A diffusion pump hangs by its top flange from the valve of a vacuum chamber. Design that flange, taking its sealing face as the datum.
- Mate: 16-inch ASA, 596.9 mm outside, bore 457.2, with 16 holes of 28.7 on a 539.8 circle. The holes straddle the centre lines.
- The mate's face is plain. An O-ring of 475 × 6 seals against it.
- The pump's shell is a steel tube, 456.8 outside with a wall of 4. Its top edge lies 20 below the datum.
- Other fittings on the shell begin 45 below the datum.
- It carries 200 kg and seals against 1 bar, down to 10⁻⁷ mbar.
- Water may drip on it, and the sealing face cannot be painted.
- 150 are needed a year.

The sealing face must stay bare where water drips, so the flange is 304 stainless. A ring is plasma-cut from plate, turned, and drilled for its bolts.

It is 25.4 thick, which leaves 20.8 under the groove. The hanging load is slight: 200 × 9.81 / 16 = 123 N a bolt.

The groove is 4.6 deep and squeezes the 6 mm ring by 23%. At 9.4 wide it has a section of 43 mm² for a ring of 28, so the rubber has room to spread. A land of 8.8 mm remains between groove and bolt holes.

From below, the shell enters a socket 5.4 deep, with 0.3 mm of play all round and a 1 mm lead-in. It stops against a ledge 2 mm thick, which sets its height without a jig. The ledge has the shell's own bore of 448.8, so the joint lies flush inside, where a weld can close it towards the vacuum. Above the ledge the bore opens to 457.2.

CAD program (CadQuery, mm):

```python
"""Inlet flange."""

import cadquery as cq

INLET = dict(d=596.9, bore=457.2, t=25.4, circle=539.8, holes=16, hole=28.7, groove=474.7, width=9.4, depth=4.6)
LEDGE_T, SEAT_PLAY, SEAT_LEAD = 2, 0.3, 1  # the flange sits on the shell's end by a ledge
SHELL_R = INLET["bore"] / 2 - 0.2
SHELL_T = 4
SHELL_SUNK = 20


def flange(tube_r, wall, sunk, d, bore, t, circle, holes, hole, groove, width, depth):
    seat_r = tube_r + SEAT_PLAY
    return (
        cq.Workplane("XY")
        .circle(d / 2)
        .extrude(-t)
        .edges("%CIRCLE")
        .chamfer(1)
        .faces(">Z")
        .workplane(origin=(0, 0, 0))
        .cboreHole(2 * (tube_r - wall), bore, sunk - LEDGE_T)
        .faces("<Z")
        .workplane(origin=(0, 0, -t))
        .cskHole(2 * seat_r, 2 * (seat_r + SEAT_LEAD), 90, depth=t - sunk)
        .faces(">Z")
        .workplane(origin=(0, 0, 0))
        .circle(groove / 2 + width)
        .circle(groove / 2)
        .cutBlind(-depth)
        .polarArray(circle / 2, 180 / holes, 360, holes)
        .hole(hole)
    )


result = flange(SHELL_R, SHELL_T, SHELL_SUNK, **INLET)
```
